Three small valves at the front of a weighing unit need a common base that shares out compressed air and vacuum. Measure x from the middle and z down from the deck above, which holds the part by two M5 screws at x = ±28, 10 mm behind the inside of the front cover. The vacuum-sensing valve at x = −41 and the blow-off valve at x = +41 each have M4 screws at z = 10 and 50, and ports at z = 22 for air and z = 38 for vacuum. A third valve, piped separately, has M4 screws at x = ±20, z = 78. Each circuit also needs two M5 fittings on the valve side. Blow-off air at 6 bar must be held to about 50 l/min on its way into the vacuum circuit. A front cover screws on with M5 at x = ±38, z = 59. The housing is 120 mm wide inside. 40 a year.

Two straight galleries can serve all the ports, so this is a plain block of 6061-T6, 104 × 20 × 90 mm, milled square and drilled in a jig, then black anodised. Nothing inside needs cross-drilling at an angle.

Both galleries are 9 mm holes drilled from the same end, at z = 22 and 38, and closed by M10 × 1 plugs. They run 95 mm, just past the far valve. In a 20 mm block they leave 5.5 mm of metal in front and behind. The M5 fittings enter them at x = ±22, between the valves.

Three of the four valve ports are 3 mm holes. The fourth, under the blow-off valve's outlet, is only 1 mm: at 6 bar that passes about 50 l/min, so the throttle costs one drill change and cannot be misadjusted.

The hanging threads are 11.5 mm deep and end above the upper gallery. The height of 90 mm leaves 10 mm of metal below the third valve's screws.

CAD program (CadQuery, mm):

```python
"""Vacuum manifold.

Origin in the middle of the upper edge on the valve side. z points up, so depths below the deck are negative here; the cover's side is y = -20.
The heights from CARTON to LEVER_Z add up the lifter below the deck, from the load through foam pads and gripper bars; they cancel out in this part.
"""

import cadquery as cq

Y = (0, 1, 0)
NX, NY, NZ = (-1, 0, 0), (0, -1, 0), (0, 0, -1)
SIDES = (-1, 1)
COARSE = {4: 0.7, 5: 0.8, 6: 1, 8: 1.25, 10: 1.5}  # pitch by thread size


def bore(at, along, d, depth, tap=0, thread=0):
    """A drilled hole; depth is that of its full diameter, thread the length of the thread."""
    points = [(0, 0)]
    if tap:
        points += [(tap / 2, 0), (tap / 2, thread), (d / 2, thread)]
    else:
        points += [(d / 2, 0)]
    points += [(d / 2, depth), (0, depth + 0.3 * d)]
    body = cq.Workplane("XZ").polyline(points).close().revolve(360, (0, 0, 0), (0, 1, 0))
    return body.val().moved(cq.Plane(origin=at, normal=along).location)


def tapped(at, along, size, thread, depth=None):
    """A coarse thread in a hole that is drilled two pitches deeper."""
    pitch = COARSE[size]
    return bore(at, along, round(size - pitch + 0.01, 1), depth or thread + 2 * pitch, size, thread)


CARTON = (625, 400, 287)
STRAP_T = 0.6
CARTON_TOP = CARTON[2] + STRAP_T
PAD_T = 20
FILM_T = 0.5
TAPE_T = 0.5
SQUEEZE = 5  # of the foam, under suction
PAD_Z = -TAPE_T - FILM_T - PAD_T  # the foam's face, from the bar's underside
BAR_Z = CARTON_TOP - SQUEEZE - PAD_Z  # underside of the bars
BEAM_SIZE = 40
BEAM_Z = BAR_Z + 172
POST_L = 40
FLANGE_T = 12
FLANGE_Z = BEAM_Z + BEAM_SIZE / 2 + POST_L
DISC_T = 24
DISC_Z = FLANGE_Z + FLANGE_T
HANGER_Z = DISC_Z + DISC_T
LINK_Z = HANGER_Z + 30
LEVER_Z = LINK_Z + 64
DECK_Z, DECK_T = LEVER_Z + 38, 10
COVER_H = 138
COVER_Z = DECK_Z + DECK_T - COVER_H / 2
COVER_SCREW_X = 38
BLOCK_W, BLOCK_H, BLOCK_T = 104, 90, 20
BLOCK_AIR_Z, BLOCK_VACUUM_Z, BLOCK_PORT_X, BLOCK_VALVE_X, BLOCK_HANG_X = -22, -38, 22, 41, 28
BLOCK_VALVE_Z = (BLOCK_AIR_Z + BLOCK_VACUUM_Z) / 2
THROTTLE_D, THROTTLE_DEEP = 1, 7  # under the blow-off valve's outlet; it keeps the vacuum gallery within the range of the vacuum gauge that is piped to the sensing valve
LOGIC_SCREW_PITCH = 40
SET_DOWN_Z = -78
BLOCK_PORTS = [(s * BLOCK_PORT_X, z) for z in (BLOCK_AIR_Z, BLOCK_VACUUM_Z) for s in SIDES]
LOGIC_SCREWS = [(i * BLOCK_VALVE_X, BLOCK_VALVE_Z + j * LOGIC_SCREW_PITCH / 2) for i in SIDES for j in SIDES] + [(s * LOGIC_SCREW_PITCH / 2, SET_DOWN_Z) for s in SIDES]
BLOCK_HOLES = [bore((BLOCK_W / 2, -BLOCK_T / 2, z), NX, 9, BLOCK_W / 2 + BLOCK_VALVE_X + 2, 10, 10) for z in (BLOCK_AIR_Z, BLOCK_VACUUM_Z)]
BLOCK_HOLES += [tapped((x, 0, z), NY, 5, 7.5, BLOCK_T / 2) for x, z in BLOCK_PORTS] + [tapped((x, 0, z), NY, 4, 9) for x, z in LOGIC_SCREWS]
BLOCK_HOLES += [bore((s * BLOCK_VALVE_X, 0, z), NY, 3, BLOCK_T / 2) for s, z in ((-1, BLOCK_AIR_Z), (-1, BLOCK_VACUUM_Z), (1, BLOCK_AIR_Z))]
BLOCK_HOLES += [bore((BLOCK_VALVE_X, 0, BLOCK_VACUUM_Z), NY, THROTTLE_D, THROTTLE_DEEP)]
BLOCK_HOLES += [tapped((s * BLOCK_HANG_X, -BLOCK_T / 2, 0), NZ, 5, 11.5) for s in SIDES]
BLOCK_HOLES += [tapped((s * COVER_SCREW_X, -BLOCK_T, COVER_Z - DECK_Z), Y, 5, 10) for s in SIDES]

block = cq.Workplane("XY").box(BLOCK_W, BLOCK_T, BLOCK_H).translate((0, -BLOCK_T / 2, -BLOCK_H / 2))
for hole in BLOCK_HOLES:
    block = block.cut(hole)

result = block
```
